A stone setting machine of about 420 kg stands on four corner legs, 240 a year. Heights count from the top of the foot plate.

- Below: a foot plate, 100 mm wide under the leg, welded on. It reaches 60 mm out past the face that looks away from the other leg of the same end. A levelling screw there, 80 mm from the leg's middle, can carry the leg's whole load. Two gussets, 50 mm high, are welded to the plate and to that face.
- Above: a rail 100 mm wide, its underside at 589 mm, welded on.
- On the face toward the other leg of the same end: a cross tube welded on from 84 to 234 mm.
- On the face toward the machine's middle: a long rail welded on from 84 to 164 mm.
- On an uneven floor two legs may carry everything, 2.1 kN each.
- The drive pushes each leg's top sideways with up to 220 N. It should move less than 0.1 mm.
- Indoor workshop; the stand is painted after welding.

Sway decides this leg, not weight. I take it as a cantilever 589 mm long. A 100 x 100 x 3 tube has I = 1.8 million mm⁴, so 220 N moves its top FL³/3EI = 0.04 mm. A 40 x 40 x 2 tube would move about 1 mm. The weight presses with 2100 N / 1140 mm² = 1.8 MPa. When it stands on the levelling screw it also bends the leg, with 2100 N x 80 mm / 36 000 mm³ = 4.7 MPa. Together that is only 6.5 MPa, and S235 yields at 235 MPa.

The 100 mm width also matches the foot plate and the rail above, so the walls stand over one another.

It is S235 tube, sawn square to 589 mm, with no end preparation. Foot plate and rail close both ends, so hot air must get out during welding. One 5 mm vent does this. It is 400 mm up on the face toward the other leg, well above the cross tube's weld.

CAD program (build123d, mm):

```python
"""Leg."""

import math
from build123d import *

FORE = (0, -1, 0)
TOP = 780
BOARD = 25
UNDER = TOP - BOARD
LEG_TUBE = (100, 100, 3, 6)
RAIL_TUBE = (40, 100, 3, 6)
ARM_TUBE = (30, 50, 2, 4)
RAIL_TOP = UNDER - ARM_TUBE[1]
RAIL_Z = RAIL_TOP - RAIL_TUBE[1]
PAD = 6
FOOT = 10
VENT = 5  # lets the air out of a tube that is welded shut
BASE = (Align.CENTER, Align.CENTER, Align.MIN)


def outline(points):
    """A face through corner points; a third number rounds that corner."""
    spots, runs = [Vector(*p[:2]) for p in points], []
    for k, p in enumerate(spots):
        r = points[k][2] if len(points[k]) > 2 else 0
        a, b = (spots[k - 1] - p).normalized(), (spots[(k + 1) % len(spots)] - p).normalized()
        half = math.radians(a.get_angle(b)) / 2
        runs.append((p + a * (r / math.tan(half)), p + (a + b).normalized() * (r / math.sin(half) - r), p + b * (r / math.tan(half))) if r else (p,))
    edges = []
    for run, following in zip(runs, runs[1:] + runs[:1]):
        if len(run) == 3:
            edges.append(Edge.make_three_point_arc(*run))
        if (following[0] - run[-1]).length > 1e-6:
            edges.append(Edge.make_line(run[-1], following[0]))
    return Face(Wire(edges))


def prism(face, plane, start, end, mode=Mode.ADD):
    """Extrudes a sketch, laid on the plane, from start to end along the plane's normal."""
    extrude(plane.offset(start) * face, end - start, dir=plane.z_dir, mode=mode)


def rods(d, spots, way, length, mode=Mode.ADD):
    with Locations(*(Plane(p, z_dir=way) for p in spots)):
        Cylinder(d / 2, length, align=BASE, mode=mode)


def holes(d, spots, way, depth):
    rods(d, spots, way, depth, Mode.SUBTRACT)


def rounded_box(w, h, r):
    return outline([(x * w / 2, y * h / 2, r) for x, y in ((-1, -1), (1, -1), (1, 1), (-1, 1))])


def tube(section, plane, start, end):
    w, h, wall, r = section
    prism(Face(rounded_box(w, h, r).outer_wire(), [rounded_box(w - 2 * wall, h - 2 * wall, r - wall).outer_wire()]), plane, start, end)


ALONG_Z = Plane.XY

with BuildPart() as p:
    tube(LEG_TUBE, ALONG_Z, 0, RAIL_Z - PAD - FOOT)
    holes(VENT, [(0, LEG_TUBE[1] / 2, 400)], FORE, LEG_TUBE[2])

result = p.part
```
